- Job: buoyancy high up in the stern corners of an underwater robot, to keep it upright. Two lie on each other in each corner.
- Datum: the thruster duct's axis; X outward to the side wall, Y forward.
- The duct is 226 mm across and reaches 35 mm down into the height from above. Below it the thruster draws its water up through a well of the same width, which must stay open.
- Side wall at X 235. Cables run inboard of X -35.
- The cover's lip reaches Y -110 from behind; a water intake opens from Y 150.
- Height for the pair: 155 mm, between a lower float and a frame plate.
- An M8 rod at X 175, Y 0 clamps the stack under an 80 mm washer, 3 mm thick. Its nut stands in a 30 mm hole in the frame plate.
- The left corner mirrors the right.
- Sea water down to 100 m, 10 bar.
- 120 a year.

The corner should hold as much foam as fits, and the foam must not crush at 10 bar. Closed-cell foam rated for 100 m does that, routed from a 75 mm slab; two layers fill 150 of the 155 mm.

The block is 228 x 252 mm, with a round bite of 116 mm radius that clears the duct by 3 mm and leaves the water's way below it open. It stays 4 mm off the side wall and 3 mm off the cover's lip. What remains displaces 2.8 litres.

The rod's hole is 10 mm, so the stack threads on easily. Around the 80 mm washer at least 16 mm of foam is left, and the clamping force stays away from the edges. All corners have a 6 mm radius.

Every cut goes straight through, so a block turned over fits the opposite corner, and one program and one drilling jig make all four.

The part in CadQuery (millimetres):

```python
"""Stern float for the right-hand corner. X and Y count from the robot's own origin, where the duct's axis lies at REAR_DUCT; Z = 0 is the block's underside."""

import math
import cadquery as cq

REAR_DUCT = (545, 260)
DUCT_D = 226
FLOAT_T = 75
STERN_FLOAT_BOLT = (720, 260)
STERN_FLOAT = (548, 776, 153, 405)

x0, x1, y0, y1 = STERN_FLOAT
duct_x, duct_y = REAR_DUCT
duct_r = DUCT_D / 2 + 3
arc_x = duct_x + math.sqrt(duct_r**2 - (y0 - duct_y) ** 2)  # where the duct's arc meets the y0 side
arc_y = duct_y + math.sqrt(duct_r**2 - (x0 - duct_x) ** 2)  # where it meets the x0 side

block = (
    cq.Workplane("XY")
    .moveTo(arc_x, y0)
    .lineTo(x1, y0)
    .lineTo(x1, y1)
    .lineTo(x0, y1)
    .lineTo(x0, arc_y)
    .threePointArc((duct_x + duct_r, duct_y), (arc_x, y0))
    .close()
    .extrude(FLOAT_T)
    .edges("|Z")
    .fillet(6)
    .faces(">Z")
    .workplane(origin=(*STERN_FLOAT_BOLT, FLOAT_T))
    .hole(10)
)

result = block
```
